Two 1:1 gear pairs carry a small motor's drive sideways between parallel shafts in a robot's forearm. One gear design should serve all four places, which makes 6,000 a year.

Shaft centres are 22.4 mm apart. Every shaft seat is 8 mm across, with a 2 mm wide key. At three places the seat is 12.8 mm long and an M3 end screw with a 9 mm washer holds the gear; at the fourth the seat is 13 mm long and the gear sits between a shoulder and a bearing. Torque peaks at 0.8 N m, and speed can reach 5,800 rpm in grease, with frequent reversals.

Three limits on room: one gear is pushed in through a 26 mm bore, already on its shaft. At another place, washers and screw heads beside the shaft come within 8 mm of its centre and stand 2.7 mm proud of the face on which the gear's inner end rests. At a third, a plate with a 20 mm hole round the shaft stands 4 mm proud of that end of the gear; the plate's screw heads stand 6.2 mm proud and come within 12.4 mm of the shaft's centre.

Equal gears at 22.4 mm centres have a 22.4 mm pitch circle. At module 0.8 that is 28 teeth and a tip diameter of 24 mm, which passes the 26 mm bore.

The teeth are 8 mm wide. Peak force is 0.8 / 0.0112 = 71 N, which puts only about 71 / (8 × 0.8 × 0.35) = 32 MPa in the tooth root. Wear from reversals matters more, so the gear is 16MnCr5, turned, hobbed and case hardened, with its bore ground afterwards to run true.

A hub 5 mm long and 13.4 mm across fits between the screw heads beside the shaft and through the plate's hole. It holds the teeth 2.3 mm clear of those heads and 1 mm clear of the plate; the teeth pass beside the plate's own screw heads with 0.4 mm to spare. With its 8 mm bore it leaves 1.7 mm of metal over the broached keyway. The whole gear is 13 mm long, 0.2 mm more than the seats with end screws, so the end screw's washer clamps the gear and not the shaft's end. A little play is cut into each gear, so that the pair never binds.

CAD program (CadQuery, mm):

```python
"""Transfer gear."""

import math
import cadquery as cq

MODULE = 0.8
COUNT = 28
START, END = 5, 13
PRESSURE = 20
BACKLASH = 0.05  # of a module, off this wheel's teeth
TIP = round(MODULE * (COUNT + 2), 2)


def polar(radius, angle):
    return radius * math.cos(math.radians(angle)), radius * math.sin(math.radians(angle))


KEYS = {8: (2, 1.2), 10: (3, 1.8), 12: (4, 2.5), 14: (5, 3), 19: (6, 3.5)}  # DIN 6885 by shaft: width, depth in the shaft
HUB = 13.4
BORE = 8
EDGE = 0.3


def keyway_reach(d):
    return d / 2 + KEYS[d][0] - KEYS[d][1] + 0.2


def half_tooth(r):
    """Half the angle, in degrees, that an involute tooth takes at a radius."""
    angle = math.radians(PRESSURE)
    roll = math.acos(min(MODULE * COUNT / 2 * math.cos(angle) / r, 1))
    return math.degrees((math.pi / 2 - BACKLASH) / COUNT + math.tan(angle) - angle - math.tan(roll) + roll)


def gear_outline(sketch):
    """An involute wheel's outline, a tooth on +x."""
    root, tip = MODULE * (COUNT / 2 - 1.25), TIP / 2
    foot = MODULE * COUNT / 2 * math.cos(math.radians(PRESSURE))
    middle = 0.6 * foot + 0.4 * tip
    at_foot, at_middle, at_tip = (half_tooth(r) for r in (foot, middle, tip))

    sketch = sketch.moveTo(*polar(root, at_foot - 360 / COUNT))
    for a in (360 * k / COUNT for k in range(COUNT)):
        sketch = (
            sketch.lineTo(*polar(root, a - at_foot))
            .lineTo(*polar(foot, a - at_foot))
            .threePointArc(polar(middle, a - at_middle), polar(tip, a - at_tip))
            .lineTo(*polar(tip, a + at_tip))
            .threePointArc(polar(middle, a + at_middle), polar(foot, a + at_foot))
            .lineTo(*polar(root, a + at_foot))
        )
    return sketch.close()


# The turned blank, with its square edges chamfered
hub = cq.Workplane("XY").circle(HUB / 2).extrude(START).faces("<Z").edges().chamfer(EDGE)
wheel = (
    cq.Workplane("XY", origin=(0, 0, START))
    .circle(TIP / 2)
    .extrude(END - START)
    .edges("%CIRCLE")
    .chamfer(EDGE)
)
blank = (
    hub.union(wheel)
    .faces(">Z")
    .workplane(origin=(0, 0, END))
    .hole(BORE)
    .faces("<Z or >Z")
    .edges(cq.selectors.RadiusNthSelector(0))
    .chamfer(EDGE)
)

# The gaps between the teeth
gaps = gear_outline(cq.Workplane("XY", origin=(0, 0, START)).circle(TIP / 2 + 1)).extrude(END - START)

# The keyway
keyway = cq.Workplane("XY").box(keyway_reach(BORE), KEYS[BORE][0], END, centered=(False, True, False))

result = blank.cut(gaps).cut(keyway)
```
